A screw shifts the crowning wedge of a press brake lengthwise inside a channel-shaped base, and this part passes the screw's thrust, estimated at 20 kN in either direction, into the base's end face. Measured from the screw's axis, that face has two walls between 30 and 45 mm to either side, which rise above +73 mm, on a foot that reaches 55 mm to either side and ends 5 mm below the axis. On the part's outer side sits a housing, 144 mm wide and from 48 mm below to 73 mm above the axis, with the gear motor and two thrust bearings of 35 mm outside diameter; the screw's plain 20 mm shank runs through to the wedge and needs guiding there, and 150 machines a year take one each.

Thrust arrives from both sides, so the plate has to be fastened to the base and the housing to the plate. I use two sets of four M8 screws that point in opposite directions.

The first set goes into the base in line with the middle of its walls, 37.5 mm to either side. Its heads are sunk 9 mm, so the housing can lie flat over them. The second set comes from the base's side, 61 mm out. It sits 17 and 57 mm above the axis, where its heads clear the foot.

When the screw pushes outward, each side of the plate carries 10 kN over the 23.5 mm between the sets. Across the counterbores that gives 10,000 x 23.5 / (91 x 20² / 6) = 39 N/mm² at 20 mm thickness, which mild steel S235 bears easily.

A 20.1 mm hole guides the shank over the full 20 mm, and the inner bearing runs against the flat face round it. The plate is milled from both sides.

The part in build123d (millimetres):

```python
"""Thrust plate, drawn where it stands in the machine: x runs along the bend line from the machine's middle, z up from the floor.
The screw's axis lies along x at y = 0, z = 845. The base's end face is at x = -1550, and the housing lies against the plate's outer side at x = -1570."""

from typing import NamedTuple
from build123d import *

X, Y, Z = Vector(1, 0, 0), Vector(0, 1, 0), Vector(0, 0, 1)
CUT = Mode.SUBTRACT
SIDES = (-1, 1)  # left, right


def about(middle, width):
    return middle - width / 2, middle + width / 2


def rounds(starts, way, d, length, mode=Mode.ADD):
    """Round bosses, or holes, that run from each start along way."""
    with Locations(*[Plane(Vector(start), z_dir=way).location for start in starts]):
        Cylinder(d / 2, length, align=(Align.CENTER, Align.CENTER, Align.MIN), mode=mode)


def outline(plane, corners):
    """A sketch through corners (u, v), or (u, v, radius) where they are rounded."""
    with BuildSketch() as sketch:
        Polygon(*[corner[:2] for corner in corners], align=None)
        for u, v, radius in [corner for corner in corners if len(corner) == 3]:
            fillet(sketch.vertices().sort_by_distance((u, v, 0))[0], radius)
    return plane * sketch.sketch


def prism(axis, span, corners, mode=Mode.ADD):
    """An outline extruded over span: corners are (y, z) along X, (x, z) along Y, (x, y) along Z."""
    plane = Plane.YZ if axis is X else Plane.XZ if axis is Y else Plane.XY
    extrude(outline(plane, corners).moved(Pos(axis * min(span))), amount=abs(span[1] - span[0]), dir=axis, mode=mode)


def oblong(u, v, radius):
    return [(u[0], v[0], radius), (u[1], v[0], radius), (u[1], v[1], radius), (u[0], v[1], radius)]


SHEET = 2  # covers; every bend has an inside radius of one thickness
CLEAR = {4: 4.5, 5: 5.5, 6: 6.6, 8: 9, 10: 11, 12: 13.5, 16: 17.5, 20: 22, 24: 26, 30: 33}
HEAD = {4: 7, 5: 8.5, 6: 10, 8: 13, 10: 16, 12: 18, 16: 24, 20: 30, 24: 36}
CAP = "ISO4762"
SUNK = "ISO10642"


class Screws(NamedTuple):
    """A pattern of like screws. at: under their heads; way: where they point; grip: what they pass before their thread; sunk: depth of the counterbore."""
    standard: str
    d: int
    length: int
    grip: float
    way: Vector
    at: list
    sunk: float = 0

    def on(self, place):
        return self._replace(way=(place * Pos(self.way)).position - place.position, at=[(place * Pos(Vector(p))).position for p in self.at])

    def side(self, side):
        flip = lambda v: Vector(side * v.X, v.Y, v.Z)
        return self._replace(way=flip(self.way), at=[flip(Vector(p)) for p in self.at])

    def past(self, depth):
        return [Vector(p) + self.way * depth for p in self.at]


def clearance(*patterns):
    for s in patterns:
        rounds(s.at, s.way, CLEAR[s.d], s.grip, CUT)
        if s.sunk:
            rounds(s.at, -s.way, HEAD[s.d] + 2, s.sunk, CUT)
        if s.standard == SUNK:
            with Locations(*[Plane(Vector(p), z_dir=s.way).location for p in s.past(-0.2)]):
                Cone(1.12 * s.d + 0.2, 0, 1.12 * s.d + 0.2, align=(Align.CENTER, Align.CENTER, Align.MIN), mode=CUT)


class Bores(NamedTuple):
    """Like holes that take no screw of the machine. at: their mouths; way: into the piece."""
    d: float
    depth: float
    way: Vector
    at: list

    def side(self, side):
        flip = lambda v: Vector(side * v.X, v.Y, v.Z)
        return self._replace(way=flip(self.way), at=[flip(Vector(p)) for p in self.at])

    def places(self, depth=0):
        return [Plane(Vector(p) + self.way * depth, z_dir=-self.way).location for p in self.at]


def bores(*each):
    for holes in each:
        rounds(holes.at, holes.way, holes.d, holes.depth, CUT)


LENGTH = 3100  # bend length
BED_TOP = 800
FRAME_X, FRAME_T = 1330, 60  # side frames and cylinders
FRAME_IN, FRAME_OUT = about(FRAME_X, FRAME_T)
FRAME_TOP = 2440
THROAT = 410
SCALE_FRAME_X = (1388, 1403)
SCALE_Y = 205
SCALE_HEAD_Z = 1550
LINK_X = (1406, 1421)
SCALE_ROD = 80
LINK_Z = SCALE_HEAD_Z - SCALE_ROD
CROWN_TOP = 918
CROWN_AXIS = 845
CROWN_D = 20
CROWN_PLATE_X = -LENGTH / 2 - 20
END_HOLES = [(y, z) for y in about(0, 75) for z in (825, 895)]
CROWN_PLATE_SCREWS = Screws(CAP, 8, 25, 11, X, [(-LENGTH / 2 - 11, y, z) for y, z in END_HOLES], 9)
CROWN_HOUSING_SCREWS = Screws(CAP, 8, 35, 20, -X, [(-LENGTH / 2, y, z) for y in about(0, 122) for z in (862, 902)])
THRUST_PLATE = oblong(about(0, 144), (BED_TOP - 3, CROWN_TOP), 6)
THRUST_JOURNAL = Bores(CROWN_D + 0.1, -LENGTH / 2 - CROWN_PLATE_X, X, [(CROWN_PLATE_X, 0, CROWN_AXIS)])
HOOD_Z = (1922, 2737)
FASCIA_Z = (2180, 2720)
NOTCH_Z = 2280
LAMP_LONG = 1720
LAMP_Y = (-85, -55)
LAMP_ENTRY = Bores(12, SHEET, Z, [(30 - LAMP_LONG / 2, sum(LAMP_Y) / 2, NOTCH_Z)])
BOSS_HIGH = 15  # welded bosses, tapped M8
CABINET_Y = (620, 1420)
CABINET_Z = (880, 2080)
CABINET_DEEP = 278
CABINET_DOOR_DEEP = 20
CABINET_FACE = -FRAME_OUT - CABINET_DEEP - 2 - CABINET_DOOR_DEEP
CABINET_MOUTH = -FRAME_OUT - CABINET_DEEP
MOUNT_T = 3
MOUNT_FACE = -FRAME_OUT - SHEET - BOSS_HIGH - MOUNT_T


def on_cabinet(y, z, x=CABINET_FACE):
    return Plane((x, y, z), x_dir=-Y, z_dir=-X).location


class Module(NamedTuple):
    """What clips onto a rail. wide: along it; ways: wire entries in its upper and in its lower side."""
    wide: float
    high: float
    deep: float
    ways: int


MODULES = {"End clip": Module(9.5, 48, 35, 0), "Terminal strip": Module(31.2, 48, 47, 6), "Valve terminals": Module(72.8, 48, 47, 14), "Supply terminals": Module(51, 48, 47, 5), "Motor terminals": Module(40.8, 48, 47, 4),
           "Pump breaker": Module(54, 85, 74, 3), "Pump contactor": Module(55, 114, 135, 4), "Soft starter": Module(45, 125, 120, 4), "Crowning breaker": Module(45, 97, 92, 3),
           "Crowning contactor": Module(45, 58, 78, 4), "Drive breaker": Module(18, 85, 74, 1), "Supply breaker": Module(18, 85, 74, 1), "Power supply": Module(85, 125, 130, 6),
           "Circuit protector": Module(36, 90, 80, 4), "Safety controller": Module(135, 100, 115, 25), "Axis controller": Module(130, 100, 80, 17), "Valve amplifier": Module(110, 100, 80, 18)}
RAIL_ROWS = {1050: ["Terminal strip"] * 11 + ["Supply terminals"], 1295: ["Circuit protector", "Safety controller", "Axis controller", "Valve amplifier"],
             1590: ["Drive breaker", "Supply breaker", "Power supply", "Crowning contactor", "Crowning contactor", "Crowning breaker", "Soft starter", "Pump contactor", "Pump breaker"],
             1850: ["Terminal strip"] * 2 + ["Valve terminals"] * 2 + ["Terminal strip", "Motor terminals"]}  # height of the rail -> what it carries, from the front of the machine backward
DIN_RAIL_Y = 1030
DUCT_Z = (1155, 1435, 1745)
TERMINAL_RAILS, DUCTS = [[Plane((MOUNT_FACE, DIN_RAIL_Y, z), x_dir=Y, z_dir=-X).location for z in heights] for heights in (RAIL_ROWS, DUCT_Z)]
SERVO_DRIVE = on_cabinet(722, 1590, MOUNT_FACE)
BOND_GLAND = Plane((-FRAME_OUT - 60, CABINET_Y[0] + 42, CABINET_Z[0]), z_dir=-Z).location  # for the frame's earth wire


def rail_row(k):
    """Names and places of what the k-th rail carries, between two end clips."""
    names = ["End clip", *list(RAIL_ROWS.values())[k], "End clip"]
    widths = [MODULES[name].wide for name in names]
    return [(name, TERMINAL_RAILS[k] * Pos(sum(widths[:n]) + (widths[n] - sum(widths)) / 2, 0, 2)) for n, name in enumerate(names)]


def clipped(name):
    return [place for k in range(len(RAIL_ROWS)) for other, place in rail_row(k) if other == name]


def entry(place, rank=0):
    """The gland in the cabinet's floor or roof that lines up with a place on the mounting plate; glands stand in two ranks."""
    upper = place.position.Z > max(DUCT_Z)
    return Plane((MOUNT_FACE - 50 - 40 * rank, place.position.Y, CABINET_Z[upper]), z_dir=Z if upper else -Z).location


CABINET_GLANDS = [entry(strip, k % 2) for k, strip in enumerate(clipped("Terminal strip"))] + [BOND_GLAND] + [entry(SERVO_DRIVE * Pos(x, 0, 0), 1) for x in about(0, -40)]
ties = {}  # name -> the copy that its mount sticks on, and the mount's place


def stick(name, on, at, out, along):
    ties[name] = on, Plane(at, x_dir=along, z_dir=out).location


for s, hand in zip(SIDES, ("left", "right")):
    n, frame = (3 + s) // 2, f"{hand.title()} side frame-1"
    stick(f"{hand} link", f"Scale link-{n}", (s * LINK_X[1], 110, LINK_Z + 15), X * s, -Z)
    stick(f"{hand} scale", f"Scale frame-{n}", (s * SCALE_FRAME_X[1], SCALE_Y + 52, 1620), X * s, Z)
    for name, z in (("high", 1300), ("low", 760)):
        stick(f"{hand} throat {name}", f"Scale frame-{n}", (s * SCALE_FRAME_X[1], THROAT + 55, z), X * s, -Z)
    for name, y, z, along in (("rear", 1400, 200, Z), ("middle", 1000, 470, -Y)):
        stick(f"{hand} {name}", frame, (s * FRAME_IN, y, z), X * -s, along)
    stick(f"{hand} top", frame, (s * FRAME_X, 640, FRAME_TOP), Z, Y)
stick("fascia", "Fascia-1", (LAMP_ENTRY.at[0][0], LAMP_Y[0], FASCIA_Z[1] - SHEET), -Z, Y)
for name, x in (("inner", -1020), ("outer", -1380)):
    stick(f"hood {name}", "Hood top-1", (x, 20, HOOD_Z[1] - SHEET), -Z, -X)
stick("lamp", "Left side frame-1", (-FRAME_OUT, 740, 2340), -X, Y)
stick("pendant", "Left side frame-1", (-FRAME_OUT, 545, 2070), -X, Z)
for name, place in zip(("servo encoder", "servo motor"), CABINET_GLANDS[-2:]):
    stick(name, "Mounting plate-1", (MOUNT_FACE, place.position.Y, 1220), -X, Z)
stick("drive", "Mounting plate-1", (MOUNT_FACE, 745, DUCT_Z[2]), -X, Y)
stick("wall", "Cabinet-1", (CABINET_MOUTH + 80, CABINET_Y[1] - SHEET, 1060), -Y, Z)
for name, y, z in (("door", 1365, 1530), ("fan", 1235, 1400)):
    stick(name, "Cabinet door-1", (CABINET_FACE + SHEET, y, z), X, Z)

with BuildPart() as plate:
    prism(X, (CROWN_PLATE_X, -LENGTH / 2), THRUST_PLATE)
    bores(THRUST_JOURNAL)
    clearance(CROWN_PLATE_SCREWS, CROWN_HOUSING_SCREWS)

result = plate.part
```
